- Carries the torque of a holding brake from its friction disc to the motor shaft: 2.5 N m, both ways.
- Datum: a shaft shoulder, z = 0, with z toward the rear.
- Shaft behind the shoulder: 15.02 mm, with a parallel key 4 × 4 × 8 centred at z = 4.5 that stands 1.5 mm out.
- Disc: 4.5 mm thick, front face at z = 5.05. It has a square hole of 20.15 mm with R1.5 corners, and must slide 0.15 mm rearward by itself.
- A fixed plate round z = 2.25 to 5.05 has a 28 mm bore.
- The armature's front face is at z = 9.55, with a 16 mm bore.
- The disc is pushed on from the rear, unseen.
- Dry, about 100 °C. 3,000 a year.

The disc needs a drive that turns it without holding it axially, so I give it a square to float on. The hub is turned from C45, the square is milled and the keyway broached. A thin black finish protects it without changing the fit.

It is 9 mm long, which leaves 0.55 mm to the armature, and 25 mm across, 1.5 mm clear of the fixed plate all round. The flats are 20 mm apart and, with their rear chamfer, cover the last 5 mm, of which the disc, dished 0.3 mm on both faces round its hole, bears on 3.15 mm. In the disc's hole they have 0.15 mm of play.

The keyway points at a corner of the square. Its floor is 9.3 mm from the axis: under a flat that would leave 0.7 mm of steel, under the corner the thinnest place ahead of the rear chamfer is 2 mm.

A 0.8 mm chamfer trims the square's rear corners from 12.5 to 11.7 mm off the axis, but it doesn't lead the disc on: the flats are 10 mm off the axis, and if their rear edges were sharp, a disc more than 0.075 mm off centre would catch on them. So the rear edges of all four flats have a 0.5 mm chamfer as well, which takes in a disc 0.5 mm off centre and still leaves 1.5 mm of steel by the keyway at the rear face. The 15 mm bore is a press fit on the shaft, so the key never rattles at reversals.

The part in CadQuery (millimetres):

```python
"""Brake hub. The disc floats on its square, and its keyway points at a corner."""

import cadquery as cq

LEAD_IN, EDGE_BREAK = 0.5, 0.3
HUB_SEAT_D = 15
HUB_L = 9
HUB_D = 25
HUB_FLATS, HUB_FLAT_L, HUB_LEAD_IN = 20, 5, 0.8
HUB_KEY_W = 4
HUB_KEY_RISE = 1.8

HUB_OUTSIDE = [(HUB_D / 2 - EDGE_BREAK, 0), (HUB_D / 2, EDGE_BREAK), (HUB_D / 2, HUB_L - HUB_LEAD_IN), (HUB_D / 2 - HUB_LEAD_IN, HUB_L)]

bore = HUB_SEAT_D / 2
hub = (
    cq.Workplane("XZ")
    .polyline([(bore, LEAD_IN), (bore + LEAD_IN, 0), *HUB_OUTSIDE, (bore, HUB_L)])
    .close()
    .revolve(360, (0, 0), (0, 1))
)

# the rear edges of the four flats are chamfered, to lead the disc on
square = (
    cq.Workplane("XY", origin=(0, 0, HUB_L - HUB_FLAT_L))
    .rect(HUB_FLATS, HUB_FLATS)
    .extrude(HUB_FLAT_L)
    .faces(">Z")
    .edges()
    .chamfer(LEAD_IN)
    .rotate((0, 0, 0), (0, 0, 1), 45)
)
around_square = (
    cq.Workplane("XY", origin=(0, 0, HUB_L - HUB_FLAT_L))
    .circle(HUB_D)
    .extrude(HUB_FLAT_L)
    .cut(square)
)
keyway = cq.Workplane("XY").box(bore + HUB_KEY_RISE, HUB_KEY_W, HUB_L, centered=(False, True, False))

result = hub.cut(around_square).cut(keyway)
```
